The last intermediate gear of a servo turns freely on a 2 mm steel pin and carries nearly the full output load. z = 0 is the top of another gear on the same pin.
- Input, 9 mm to one side: 8-tooth pinion, module 0.5, 25°, shift +0.32, z 5.5 to 9.25. Below it a cup 9.2 mm across turns with it.
- Output, 11 mm to the other side: 23-tooth wheel, module 0.7, 25°, shift -0.13, z 0.3 to 5.6, with a 6.8 mm collar above it.
- A fixed boss, 4.2 mm across, comes down round the pin to z 7.9. Over this gear, the rest of the cover stays above z 9.7.
- At stall the teeth see 37 N in and 88 N out, at up to 260 rpm, both ways.
- Moist air and grease.

With the input high and the output low, the wheel goes on top and a long pinion hangs below it. Standard centres for 8 and 23 teeth would be 10.85 mm. A shift of +0.35 on the pinion makes them 11 mm and thickens the teeth that carry 88 N.

The pinion is 5.85 mm long and covers the output wheel's whole face. The 28-tooth wheel above it is 3.35 mm thick. With the pinion resting on the gear below, it passes 0.25 mm over the output wheel, 0.35 mm over the cup and about 0.26 mm beside the collar.

A dish 10 mm wide and 1.5 mm deep in the top makes room for the fixed boss, with 0.2 mm of end float. The boss can then hold the pin low, close to the load.

Glass-filled nylon stays tough when moist. The melt enters through a disc across the bore, so it flows in all round and leaves no weld line in the pinion. The bore is then reamed to 2.03 mm.

The model, in FreeCAD:

```python
"""Third gear."""

import FreeCAD as App
import Part
from FreeCAD import Vector
from math import acos, cos, degrees, pi, radians, sin, tan

COVER_DRAFT = 1
FLOOR_FILLET = 0.3


class Teeth:
    """Shift, head, foot and thinning are in modules. The flank runs from foot under the shifted pitch circle to head above it."""

    def __init__(self, count, module, shift, head, foot, thinning, pressure_angle=25):
        self.count = count
        self.module = module
        self.shift = shift
        self.head = head
        self.foot = foot
        self.thinning = thinning  # this gear's share of the backlash
        self.pressure_angle = pressure_angle

    @property
    def pitch_r(self):
        return self.count * self.module / 2

    @property
    def tip_r(self):
        return self.pitch_r + (self.shift + self.head) * self.module

    @property
    def foot_r(self):
        return self.pitch_r + (self.shift - self.foot) * self.module


THIRD_WHEEL = Teeth(28, 0.5, -0.32, 1, 0.57, 0.025)
THIRD_PINION = Teeth(8, 0.7, 0.35, 0.85, 0.8, 0.025)
THIRD_FACE, THIRD_H, DISH_R, DISH_H = 3.35, 9.2, 5, 1.5
CENTRE_BORE = 2.03


def tangent_arc(start, tangent, end):
    """The arc from start to end that leaves start along the tangent."""
    chord = end - start
    along = Vector(chord).normalize()
    heading = Vector(tangent).normalize()
    middle = start + (heading + along) * (chord.Length / 2 / (1 + heading.dot(along)))
    return Part.Arc(start, middle, end).toShape()


def gear_outline(teeth, z=0, turn=0):
    """Involute teeth, with one arc from flank to flank as the root; unturned, a tooth points along +x."""
    alpha = radians(teeth.pressure_angle)
    base_r = teeth.pitch_r * cos(alpha)
    start_r = max(base_r, teeth.foot_r)
    half_at_base = (pi / 2 + 2 * teeth.shift * tan(alpha) - teeth.thinning) / teeth.count + tan(alpha) - alpha

    def flank(r, middle, side):
        roll = acos(min(base_r / r, 1))
        angle = radians(middle) + side * (half_at_base - tan(roll) + roll)
        return Vector(r * cos(angle), r * sin(angle), 0)

    radii = [start_r + (teeth.tip_r - start_r) * share for share in (0, 0.15, 0.4, 0.7, 1)]
    step = 360 / teeth.count
    inward = App.Rotation(Vector(0, 0, 1), 180 - degrees(acos(base_r / start_r)))

    edges = []
    for k in range(teeth.count):
        middle = turn + k * step
        sides = []
        for side in (-1, 1):
            side_edges = []
            if teeth.foot_r < start_r:
                line = Part.LineSegment(flank(teeth.foot_r, middle, side), flank(start_r, middle, side))
                side_edges.append(line.toShape())
            curve = Part.BSplineCurve()
            curve.interpolate([flank(r, middle, side) for r in radii])
            side_edges.append(curve.toShape())
            sides.append(side_edges)
        tip_middle = Vector(teeth.tip_r * cos(radians(middle)), teeth.tip_r * sin(radians(middle)), 0)
        tip = Part.Arc(flank(teeth.tip_r, middle, -1), tip_middle, flank(teeth.tip_r, middle, 1)).toShape()
        foot = flank(teeth.foot_r, middle, 1)
        root = tangent_arc(foot, inward.multVec(foot), flank(teeth.foot_r, middle + step, -1))
        edges += sides[0] + [tip] + sides[1][::-1] + [root]
    return Part.Face(Part.Wire(edges)).translated(Vector(0, 0, z))


def gap_toward(teeth, angle):
    """The turn that sets a gap of a pinion toward its wheel."""
    return angle + 180 / teeth.count


bore = CENTRE_BORE

wheel_z = THIRD_H - THIRD_FACE
pinion = gear_outline(THIRD_PINION, 0, gap_toward(THIRD_PINION, 180)).extrude(Vector(0, 0, wheel_z))
wheel = gear_outline(THIRD_WHEEL, wheel_z).extrude(Vector(0, 0, THIRD_FACE))
gear = pinion.fuse(wheel)

floor_z = THIRD_H - DISH_H
floor_r = DISH_R - DISH_H * tan(radians(COVER_DRAFT))
dish = Part.makeCone(floor_r, DISH_R, DISH_H, Vector(0, 0, floor_z))
dish = dish.makeFillet(FLOOR_FILLET, [e for e in dish.Edges if e.CenterOfMass.z < floor_z + 0.01])
gear = gear.cut(dish)
gear = gear.cut(Part.makeCylinder(bore / 2, THIRD_H + 2, Vector(0, 0, -1)))

result = gear
Part.show(result)
```
